- Closes the open underside of an electrics box on a tracked stretcher, and takes knocks from the ground.
- The box is 132 mm wide and 460 mm long. Lengths run from its middle, heights from its lower edge.
- Both long walls have M4 nuts 8 mm up, at −217, +24 and +200.
- From +6 to +230 the box is a sealed room. A foam gasket, 6 mm free and 4 mm squeezed, goes round it and reaches 4 mm past the end wall.
- The rest is an open bay for a 2.9 kg battery, 196 mm long and centred at −104. It slides in through one long wall and rests 4 mm below the lower edge.
- The bay must drain.
- Jolts reach 2.5 g.
- 100 a year.

Two jobs set the shape: the floor has to squeeze a gasket and also carry a sliding battery. A shallow channel does both. It is laser-cut from 2 mm 5052-H32, folded along two edges and powder coated.

The flanges stand outside the box's walls with 0.3 mm of play a side. Their holes lie 14 mm above the floor's underside. With the screws in, 4 mm remain between floor and wall edge, which is the gasket's squeezed height and the battery's level.

The floor is 468 mm long, 4 mm past each end wall, so the gasket is backed over its full width. The flanges stop at the box's ends.

On the battery's side, a 200 mm stretch of flange and bend is cut away. The 196 mm pack passes with 2 mm at each end, and water drains over the open edge. A short flange remains beyond the opening for the screw at −217.

The battery loads the floor with only 2.9 × 9.81 × 2.5 = 71 N.

The part in FreeCAD (millimetres):

```python
"""Battery lid. z = 0 is the floor's underside, 6 mm below the box's lower edge. The battery slides in at +x, which is side -1 of BATTERY_BOX."""

import FreeCAD as App
import Part
from FreeCAD import Vector

INNER_Y = 230  # from the box's middle to its end walls
M4_CLEAR = 4.5
SHEET_T = 2  # boxes; also their bend radius
BATTERY_W = 132
LID_PLAY = 0.3
LID_H = 22
LID_SCREW_UP = 8
GASKET_T = 6
GASKET_SQUEEZE = 2
LID_OVER = 4
BATTERY_LID_SCREWS = (-217, 24, 200)
PACK_SIZE = (104, 196, 80)
PACK_Y = -104
PACK_PLAY = 2

BATTERY_BOX = dict(width=BATTERY_W, ends=(-INNER_Y, INNER_Y), lid_screws=BATTERY_LID_SCREWS, bay=PACK_SIZE[1] + 2 * PACK_PLAY)
LID_SCREW_Z = SHEET_T + GASKET_T - GASKET_SQUEEZE + LID_SCREW_UP


def rounded_block(width, start, length, bottom, radius):
    """A block along y, centred on x = 0, with its two long lower edges rounded."""
    block = Part.makeBox(width, length, LID_H, Vector(-width / 2, start, bottom))
    edges = [e for e in block.Edges
             if abs(e.CenterOfMass.z - bottom) < 1e-6 and abs(abs(e.CenterOfMass.x) - width / 2) < 1e-6]
    return block.makeFillet(radius, edges)


def lid(width, ends, lid_screws, bay=0):
    """A channel that closes a box from below and is its skid plate."""
    outside = width + 2 * (LID_PLAY + SHEET_T)
    start, length = ends[0] - LID_OVER, ends[1] - ends[0] + 2 * LID_OVER
    piece = rounded_block(outside, start, length, 0, 2 * SHEET_T)
    piece = piece.cut(rounded_block(outside - 2 * SHEET_T, start, length, SHEET_T, SHEET_T))
    for s, y in zip((-1, 1), ends):
        corner = Vector(-outside, y + s * LID_OVER - LID_OVER, 2 * SHEET_T)
        piece = piece.cut(Part.makeBox(2 * outside, 2 * LID_OVER, LID_H, corner))  # the flanges stop at the box's ends
    for y in lid_screws:
        piece = piece.cut(Part.makeCylinder(M4_CLEAR / 2, 2 * outside, Vector(-outside, y, LID_SCREW_Z), Vector(1, 0, 0)))
    if bay:
        corner = Vector(outside / 2 - 3 * SHEET_T, PACK_Y - bay / 2, 0)
        piece = piece.cut(Part.makeBox(6 * SHEET_T, bay, LID_H, corner))
    return piece.removeSplitter()


result = lid(**BATTERY_BOX)
Part.show(result)
```
